Two facing jaws under the nose of an automatic screwdriver catch each M3 screw as it drops, 6 to 16 mm long with a head of about 5.6 mm. They hold it upright until the bit pushes it through, then close again. Design one jaw that serves on both sides; 600 a year.

Heights count from the nose's underside, distances from the screw's axis. Above the jaws is a 6.2 mm bore. The jaw swings on a 3 mm pin at distance 9.5 and height 6, in a slot 10.2 mm wide. The slot's inner wall is at distance 5.5, and the slot is open up to height 23.5. A 3 mm coil spring at height 16 pushes outward with 2.7 N, between seats at distances 4.5 and 11. Outward, keep within 20.

Every screw head rubs its way through, so the jaw is milled soft from O1 tool steel, hardened to 55 HRC and ground on both sides to 10 mm, for 0.1 mm of play on each side in the slot.

A vee does the holding. Its throat is rounded to 3.2 mm for the M3 shank. Over the upper 5 mm it slopes outward by 2.3 mm, so at the top it is as wide as the bore and no screw finds a ledge. The head rests on the slope, and when the bit pushes, the same slope spreads the jaws.

The spring acts 10 mm above the pin and so closes the jaw below it. The jaw's top then meets the nose's underside, with its face 0.15 mm from the axis, so the pair never strike each other. When it opens, a heel meets the slot's wall at about 12 degrees. The tip has then moved 3 mm, which lets the head through. The pin's hole is 3.1 mm, so the jaw swings freely.

The part in FreeCAD (millimetres):

```python
"""Nose jaw. The screw's head lies on the flanks of the sloping vee and spreads the pair. Each jaw closes with its top against the nose body, clear of the other."""

import math
import FreeCAD as App
import Part
from FreeCAD import Vector

RIGHT = Vector(1, 0, 0)
BACK = Vector(0, 1, 0)
DOWN = Vector(0, 0, -1)

JAW_W = 10
JAW_PIN = (9.5, 6)
JAW_HEEL = (6.5, 11)
JAW_SPRING_Z = 16
JAW_L = 8
JAW_GAP = 0.15
THROAT = 3.2
RAMP = (2.3, 5)


def drilled(shape, point, way, d, depth):
    return shape.cut(Part.makeCylinder(d / 2, depth, point, way))


def jaw_vee(z):
    """The groove's section in the throat: a right angle, rounded to the screw's shank."""
    apex = THROAT / math.sqrt(2)
    r = THROAT / 2
    t = apex / 2  # where the round meets the flanks
    low, high = Vector(t, -t, z), Vector(t, t, z)
    arc = Part.Arc(low, Vector(r, 0, z), high).toShape()
    flanks = Part.makePolygon([high, Vector(apex - JAW_W, JAW_W, z), Vector(apex - JAW_W, -JAW_W, z), low])
    return Part.Face(Part.Wire([arc] + flanks.Edges))


wide = JAW_W

heel, top = JAW_HEEL
corners = [(JAW_GAP, 0), (JAW_GAP, -JAW_L), (3.5, -JAW_L), (12.5, 1), (12.5, 20), (10, 20), (10, top), (heel, top), (heel, -0.8), (3.5, 0)]
points = [Vector(x, -wide / 2, z) for x, z in corners]
jaw = Part.Face(Part.makePolygon(points + points[:1])).extrude(BACK * wide)

rounded = [Vector(10, 0, top), Vector(heel, 0, -0.8)]
jaw = jaw.makeFillet(1.6, [e for e in jaw.Edges if any(e.CenterOfMass.distanceToPoint(p) < 0.01 for p in rounded)])

throat = jaw_vee(-RAMP[1])
jaw = jaw.cut(throat.extrude(DOWN * JAW_L))
slope = Vector(RAMP[0], 0, RAMP[1]).normalize()
jaw = jaw.cut(throat.extrude(slope * (math.hypot(*RAMP) + 0.2)))
jaw = drilled(jaw, Vector(JAW_PIN[0], -wide / 2, JAW_PIN[1]), BACK, 3.1, wide)
jaw = drilled(jaw, Vector(10, 0, JAW_SPRING_Z), RIGHT, 3.3, 1)

result = jaw
Part.show(result)
```
